A wafer-edge sensor needs parallel light from a point source. Your part holds lens and lamp at the right distance and fits into the sensor head from below.

- Lens: plano-convex, 32 mm across, 50 mm focal length, 2 mm edge, flat side to the lamp. It is held by a ring, M33 x 0.75 and 5 mm high, against a cushion of 29 mm bore and 1.5 mm cord.
- Lamp: a TO-18 can, 5.4 mm across with an index tab reaching 4 mm from its centre. Its chip must be 43.5 mm from the lens's flat. The can stands 0.5 mm off its circuit board, and the chip 1.5 mm above the can's base. The board is 34 mm across, with two M2 screws 22 mm apart.
- Head: a 36 mm bore, with a recess below it, 46.4 mm across and 4.2 mm deep. Three M2 threads lie on a 41 mm circle, at 0, 105 and 255 degrees from the line through the board's two screws.

Nothing may stand below the recess. Stray reflections spoil the reading. 400 a year.

One distance governs the optics: board to lens flat, 43.5 + 1.5 + 0.5 = 45.5 mm. I hold lens and board in one turned 6061 piece, so only the ring's depth is left to set. With the lens's flat 10 mm above the lower face, the barrel is 55.5 mm long.

From below, the bore has an 8 mm length of M33 x 0.75, then 32.25 mm for the lens, then a shoulder at 11.2 mm. That leaves 1.2 mm for the 1.5 mm cushion, which presses the lens on its ring. Above it a 29 mm bore lets the beam through.

A 4 mm roof carries the board's M2 threads. Its 9 mm hole clears the can's tab. The outside is 36 mm, with a 46 mm flange only 2 mm thick, so the M2 heads stay inside the recess. Black anodising cuts reflections from the long bore.

CAD program (build123d, mm):

```python
"""Lens barrel."""

from collections import namedtuple
from math import cos, radians, sin
from build123d import *

PITCH = {2: 0.4, 2.5: 0.45, 3: 0.5, 4: 0.7, 5: 0.8}  # metric coarse
CLEAR = {2: 2.4, 2.5: 2.9, 3: 3.4, 4: 4.5}  # clearance holes
COUNTERBORE = {3: 6, 4: 8}
COUNTERSINK = {2: 4.5, 4: 9}  # ISO 10642
LEAD_IN = 0.3
DRILL_POINT = 0.3  # length of a 118 degree point, in diameters
PLAY = 0.03  # off the shaft of a pilot
UP = (0, 0, 1)
DOWN = (0, 0, -1)
Holes = namedtuple("Holes", "name kind size spots way depth blind extra", defaults=(False, 0))  # extra: a counterbore's depth, or a pipe thread's pitch


def at(spots, z, dx=0, dy=0):
    return [(x + dx, y + dy, z) for x, y in spots]


def grid(xs, ys):
    return [(x, y) for x in xs for y in ys]


def both(v):
    return (-v, v)


def polar(r, angles):
    return [(r * cos(radians(a)), r * sin(radians(a))) for a in angles]


def contour(z0, *corners):
    """A turned contour as (diameter, height over z0); a third number chamfers that corner."""
    points = [Vector(c[0] / 2, c[1] - z0) for c in corners]
    out = []
    for k, (corner, p) in enumerate(zip(corners, points)):
        if len(corner) == 2:
            out.append(p)
        else:
            out += [p + (q - p).normalized() * corner[2] for q in (points[k - 1], points[(k + 1) % len(points)])]
    return [(round(2 * p.X, 3), round(p.Y, 3)) for p in out]


BARREL_D = 36
BARREL_L = 55.5
BARREL_FLANGE_D = 46
BARREL_FLANGE_T = 2
BARREL_SCREWS = polar(41 / 2, (0, 105, 255))
LENS_FLAT = 10
LENS_RING_D = 33
LENS_RING_PITCH = 0.75
APERTURE = 29
LENS_BORE, LENS_SHOULDER, LENS_THREAD_L, BARREL_ROOF, LED_HOLE_D = LENS_RING_D - LENS_RING_PITCH, LENS_FLAT + 1.2, 8, 4, 9  # the roof's hole clears the LED's tab
LAMP_SCREWS = grid(both(11), [0])
BARREL_OUT = contour(0, (LENS_RING_D, 0), (BARREL_FLANGE_D, 0, LEAD_IN), (BARREL_FLANGE_D, BARREL_FLANGE_T), (BARREL_D - PLAY, BARREL_FLANGE_T),
                     (BARREL_D - PLAY, BARREL_L, 0.5), (LED_HOLE_D, BARREL_L))
BARREL_IN = [(LENS_RING_D, 0), (LENS_RING_D, LENS_THREAD_L), (LENS_BORE, LENS_THREAD_L), (LENS_BORE, LENS_SHOULDER), (APERTURE, LENS_SHOULDER),
             (APERTURE, BARREL_L - BARREL_ROOF), (LED_HOLE_D, BARREL_L - BARREL_ROOF), (LED_HOLE_D, BARREL_L)]
BARREL_HOLES = [Holes("flange screws", "plain", CLEAR[2], at(BARREL_SCREWS, 0), UP, BARREL_FLANGE_T),
                Holes("board screws", "tapped", 2, at(LAMP_SCREWS, BARREL_L), DOWN, BARREL_ROOF)]
BOTTOM = (Align.CENTER, Align.CENTER, Align.MIN)


def along(spot, way):
    return Location(Plane(spot, z_dir=way))


def rod(spots, way, d, length, mode=Mode.ADD):
    with Locations(*[along(spot, way) for spot in spots]):
        Cylinder(d / 2, length, align=BOTTOM, mode=mode)


def seat(spot, way, d, depth, lead_in=LEAD_IN):
    """A bored seat with its lead-in."""
    rod([spot], way, d, depth, Mode.SUBTRACT)
    with Locations(along(spot, way)):
        Cone(d / 2 + lead_in, d / 2, lead_in, align=BOTTOM, mode=Mode.SUBTRACT)


def thread_pitch(holes):
    return holes.extra or PITCH[holes.size]


def tap_drill(holes):
    return round((holes.size - thread_pitch(holes)) * 20) / 20


def drill(table):
    """Cuts every hole of a piece's hole table."""
    for h in table:
        if h.kind == "reamed":
            for spot in h.spots:
                seat(spot, h.way, h.size, h.depth)
        else:
            rod(h.spots, h.way, CLEAR[h.size] if h.kind.startswith("counter") else h.size, h.depth, Mode.SUBTRACT)
        if h.kind == "plain" and h.blind:  # the drill's point
            with Locations(*[along(spot, h.way) * Pos(0, 0, h.depth) for spot in h.spots]):
                Cone(h.size / 2, 0, DRILL_POINT * h.size, align=BOTTOM, mode=Mode.SUBTRACT)
        elif h.kind == "tapped" and h.blind:
            rod(h.spots, h.way, tap_drill(h), h.depth + 2 * thread_pitch(h), Mode.SUBTRACT)
        elif h.kind == "counterbored":
            rod(h.spots, h.way, COUNTERBORE[h.size], h.extra, Mode.SUBTRACT)
        elif h.kind == "countersunk":
            with Locations(*[along(spot, h.way) for spot in h.spots]):
                Cone(COUNTERSINK[h.size] / 2, h.size / 2, (COUNTERSINK[h.size] - h.size) / 2, align=BOTTOM, mode=Mode.SUBTRACT)


def section(outside, inside=()):
    """The half section of a round piece, from its outer and inner contour, both listed upward as (diameter, z)."""
    inside = list(inside) or [(0, outside[0][1]), (0, outside[-1][1])]
    corners = list(dict.fromkeys((round(d / 2, 4), round(z, 4)) for d, z in list(outside) + inside[::-1]))
    with BuildSketch(Plane.XZ) as half:
        Polygon(*corners, align=None)
    return half.sketch


with BuildPart() as p:
    revolve(section(BARREL_OUT, BARREL_IN), Axis.Z)
    drill(BARREL_HOLES)

result = p.part
```
